A soft robotic index finger needs a foot of its own, so that it alone can be lifted up out of the palm, once it is freed from the hand's back. Take the centre of the finger's lower face as datum, x toward the middle finger, y to the back, z up. The finger's oval end spans x −12.4 to 12.1 and y −11 to 16, with a 6 mm bore and a 1.5 mm slot 30° from +y toward −x. Two 1.6 mm steel coils press down at (±4.7, −0.5) with up to 71 N together, a 0.8 mm cord rises from a grease-packed liner in the palm at (0, −8) through a 2 mm ceramic eyelet, and a 0.5 mm sensor lead comes down the axis. Solid palm material reaches 11.5 mm down; below it is a drive space that splashes mustn't enter. The next finger's foot starts at x = 13.1, and the thumb's slanted rim crosses the front −x corner. We need 100 a year.

Holding and sealing are separate jobs here, so the foot has a part for each under its 1.4 mm plate. A block, 13 × 10.1 mm, reaches 5.8 mm down from the datum and has a hole in its back for an M2 insert: one screw from behind draws the block against the palm. Below it a round plug, 8.4 mm across, carries a 6 × 1.5 O-ring in a 2 mm groove. In the palm's 8.6 mm bore the ring has 1.2 mm of room, and is squeezed by 20%. Plug and bore are centred at x = 1.9, since the thumb's rim leans in under the finger. The plug ends 9.6 mm down, inside the 11.5 available, and the sensor lead is potted in a 1.2 mm hole through it.

The coils are bonded in sockets 4.3 mm deep. Half of 71 N over π × 1.6 × 4.3 mm² is 1.6 MPa of shear. A 5.7 mm hub with a key centres the finger and sets its angle, and the cord's eyelet has its own 2.1 mm hole in the plate. That hole lies outside the O-ring: the grease in the cord's liner keeps splashes out there, but is no seal under water.

The plate follows the palm's skin and is cut back along the thumb's rim. It is printed in tough resin with the plug up, so that no support marks the O-ring's groove.

The part in CadQuery (millimetres):

```python
"""Index root."""

import math
import cadquery as cq

RIB = 1.2
PALM_ROWS = 28
FAIRING = 1
ROOT_Z, ROOT_Y = 129, -3.5  # the datum's height in the hand, and its place along y
INDEX_X, INDEX_RIGHT, INDEX_BORE, INDEX_CORD = -36.6, 12.1, 6, 8
MIDDLE_X, MIDDLE_LEFT = -12.2, 11.3
SPINE_HOLE_D = 1.8
SPINE_GAUGE = 9.4
SPINE_SHIFT = 0.5
SPINE_IN_ROOT = 4.3
SPINE_LEAD_IN = 0.3
EYELET_HOLE_D = 2.1
HUB_PLAY, HUB_H, HUB_TAPER, LEAD_HOLE_D = 0.15, 1, 0.4, 1.2
KEY_W, KEY_OUT = 1.2, 1.3
KEY_TURN = 30
PLATE_T = 1.4
BLOCK_W = 13
BLOCK_FRONT = 4.6
BLOCK_BACK = 5.5
BLOCK_R = 3
BLOCK_DEPTH = 5.8
ROOT_DEPTH = 9.6
ROOT_PLUG_PLAY = 0.2
RING_ID = 6
RING_STRETCH = 0.2
RING_ROOM = 1.2
RING_GROOVE_W = 2
RING_DEPTH = 7.6
ROOT_SCREW_DEPTH = 3.5
ROOT_LEAD_IN = 0.4
BLOCK_CHAMFER = 0.6
ROOT_PLUG_X, ROOT_LEAD_END = 1.9, (1, 0)
PALM = [(0, -31.8, 31.8, -22, 24, 2.6, 0), (12, -31.8, 31.7, -22, 24, 2.6, 0), (23, -31.8, 31.5, -21.7, 23.6, 2.6, 0),
        (34, -31.8, 31.1, -21.2, 23, 2.7, 0), (44, -31.9, 30.7, -20.5, 22.3, 2.8, 0), (53, -32.5, 30.3, -20, 21.8, 2.9, 0),
        (61, -33.7, 30.4, -20.4, 21.6, 3.1, 0.4), (69, -36.2, 31.4, -21.6, 21.6, 3.3, 1.5), (77, -38.2, 32.5, -22.2, 21.6, 3.55, 3.1),
        (85, -40.2, 35, -22, 21.6, 3.75, 4.1), (93, -42.2, 39.9, -21.3, 21.6, 3.9, 4.2), (101, -44.2, 42.4, -20.2, 21.3, 4.05, 3.5),
        (110, -46.2, 43.6, -18.6, 20.2, 4.3, 2.4), (120, -48, 44.3, -16.6, 17.3, 4.9, 1.1), (ROOT_Z + RIB / 2, -49, 44.7, -14.8, 13.3, 6, 0)]
WIDEST_Y, HOLLOW_X, HOLLOW_W = 1, 5, 17
RIM = [(-9.3, 55, -20, 0.35), (-11.8, 63, -20.3, 0.35), (-14.3, 71, -21, 0.4), (-17.3, 80, -21.5, 0.65), (-20.8, 90, -21, 0.8), (-24.8, 100, -19.5, 0.8),
       (-29.7, 110, -17, 0.8), (-36.3, 119, -14.5, 0.65), (-41.8, 125.5, -12.5, 0.45), (-46, 131, -11, 0.3), (-47.5, 145, -11, 0.3)]
SLIT = 1
INSERT_L = 4
INSERT_PLAY = 0.2


def oval(left, right, front, back, full, count=20):
    """Points round a full oval, each quarter with half axes of its own."""
    points = []
    for k in range(count):
        c, s = math.cos(math.radians(97 + 360 * k / count)), math.sin(math.radians(97 + 360 * k / count))
        reach = (abs(c) ** full + abs(s) ** full) ** (-1 / full)
        points.append(((right if c > 0 else left) * reach * c, (back if s > 0 else front) * reach * s))
    return points


def closed(points):
    return cq.Wire.assembleEdges([cq.Edge.makeSpline(points, periodic=True, parameters=list(range(len(points) + 1)))])


def even(rows, count):
    """Rows at even steps, on curves that pass through the given ones and never overshoot them."""
    steps = [math.hypot(b[0] - a[0], max(abs(v - u) for u, v in zip(a[1:5], b[1:5]))) for a, b in zip(rows, rows[1:])]
    rates = [[(v - u) / h for u, v in zip(a, b)] for a, b, h in zip(rows, rows[1:], steps)]
    slopes = [rates[0], *([2 * p * q / (p + q) if p * q > 0 else 0 for p, q in zip(a, b)] for a, b in zip(rates, rates[1:])), rates[-1]]
    out = []
    for i in range(count):
        run, k = i * sum(steps) / (count - 1), 0
        while k < len(steps) - 1 and run > steps[k]:
            run, k = run - steps[k], k + 1
        t, h = run / steps[k], steps[k]
        out.append([(1 + 2 * t) * (1 - t) ** 2 * a + t * (1 - t) ** 2 * h * p + t * t * (3 - 2 * t) * b + t * t * (t - 1) * h * q
                    for a, b, p, q in zip(rows[k], rows[k + 1], slopes[k], slopes[k + 1])])
    return out


def hub():
    """The tapered hub on which the piece above the root is centred, with a key at the back."""
    radius, height = INDEX_BORE / 2 - HUB_PLAY, RIB / 2 + HUB_H
    key = (
        cq.Workplane("XY", origin=(0, 0, -0.1))
        .box(KEY_W, radius + KEY_OUT, RIB - 0.1, centered=(True, False, False))
        .rotate((0, 0, 0), (0, 0, 1), KEY_TURN)
    )
    return (
        cq.Workplane("XZ")
        .polyline([(0, -0.2), (radius, -0.2), (radius, RIB / 2), (radius - HUB_TAPER, height), (0, height)])
        .close()
        .revolve(360, (0, 0, 0), (0, 1, 0))
        .union(key)
    )


def root_block(top=-0.5):
    """In the root's frame: its block."""
    return (
        cq.Workplane("XY", origin=(0, (BLOCK_BACK - BLOCK_FRONT) / 2, -BLOCK_DEPTH))
        .rect(BLOCK_W, BLOCK_FRONT + BLOCK_BACK)
        .extrude(BLOCK_DEPTH + top)
        .edges("|Z")
        .fillet(BLOCK_R)
        .faces("<Z")
        .edges()
        .chamfer(BLOCK_CHAMFER)
    )


def root_plug():
    seat_r = (RING_ID + RING_STRETCH) / 2
    r, groove = seat_r + RING_ROOM - ROOT_PLUG_PLAY / 2, (RING_GROOVE_W / 2 - RING_DEPTH, -RING_GROOVE_W / 2 - RING_DEPTH)
    return (
        cq.Workplane("XZ")
        .polyline([(0, -ROOT_DEPTH), (r - ROOT_LEAD_IN, -ROOT_DEPTH), (r, ROOT_LEAD_IN - ROOT_DEPTH), (r, groove[1]), (seat_r, groove[1]),
                   (seat_r, groove[0]), (r, groove[0]), (r, -PLATE_T - 1), (0, -PLATE_T - 1)])
        .close()
        .revolve(360, (0, 0, 0), (0, 1, 0))
        .translate((ROOT_PLUG_X, 0, 0))
    )


def palm_section(row):
    z, left, right, front, back, full, hollow = row
    depth = WIDEST_Y - front
    points = []
    for x, y in oval(-left, right, depth, back - WIDEST_Y, full, 40):
        sunk = hollow * math.exp(-((x - HOLLOW_X) / HOLLOW_W) ** 2) * max(-y / depth, 0)
        points.append(cq.Vector(x, WIDEST_Y + y + sunk, z))
    return closed(points)


def palm_body():
    rows = even(PALM, PALM_ROWS)
    for _ in range(FAIRING):
        rows = [rows[0], *([(p + 2 * q + r) / 4 for p, q, r in zip(a, b, c)] for a, b, c in zip(rows, rows[1:], rows[2:])), rows[-1]]
    return cq.Workplane(obj=cq.Solid.makeLoft([palm_section(row) for row in rows]))


def beyond_rim():
    """All that lies on the thumb's side of the slanted wall behind the rim."""
    outlines = []
    for y in (-30, 30):
        line = [cq.Vector(x - slant * (y - face), y, z) for x, z, face, slant in RIM]
        corners = [line[-1], cq.Vector(-110, y, line[-1].z), cq.Vector(-110, y, line[0].z), line[0]]
        outlines.append(cq.Wire.assembleEdges([cq.Edge.makeSpline(line, parameters=[row[1] for row in RIM]),
                                               *(cq.Edge.makeLine(p, q) for p, q in zip(corners, corners[1:]))]))
    return cq.Workplane(obj=cq.Solid.makeLoft(outlines, True))


# the root plate ends half a slit from the middle between two fingers
plate_left = -70
plate_right = (INDEX_X + INDEX_RIGHT + MIDDLE_X - MIDDLE_LEFT - SLIT) / 2
slab = cq.Workplane("XY", origin=(plate_left, 0, ROOT_Z - PLATE_T)).box(plate_right - plate_left, 60, PLATE_T, centered=(False, True, False))
plate = palm_body().intersect(slab).cut(beyond_rim()).translate((-INDEX_X, -ROOT_Y, -ROOT_Z))

screw_seat = (
    cq.Workplane("XZ", origin=(0, BLOCK_BACK, -ROOT_SCREW_DEPTH))
    .circle((3 + INSERT_PLAY) / 2)
    .extrude(INSERT_L)
)

# the hole in which the sensor's lead is potted
lead_start = cq.Vector(0, 0, RIB / 2 + HUB_H)
lead_run = cq.Vector(*ROOT_LEAD_END, -ROOT_DEPTH) - lead_start
lead = (
    cq.Workplane(cq.Plane(origin=lead_start, normal=lead_run))
    .circle(LEAD_HOLE_D / 2)
    .extrude(lead_run.Length + 0.5, both=True)
)

result = (
    plate
    .union(hub())
    .union(root_block())
    .union(root_plug())
    .cut(screw_seat)
    .cut(lead)
    .copyWorkplane(cq.Workplane("XY"))
    # the eyelet's seat
    .pushPoints([(0, -INDEX_CORD)])
    .hole(EYELET_HOLE_D, 2 * PLATE_T)
    # the sockets in which the coils are bonded, each with its lead-in
    .pushPoints([(-SPINE_GAUGE / 2, -SPINE_SHIFT), (SPINE_GAUGE / 2, -SPINE_SHIFT)])
    .cskHole(SPINE_HOLE_D, SPINE_HOLE_D + 2 * SPINE_LEAD_IN, 90, SPINE_IN_ROOT)
)
```
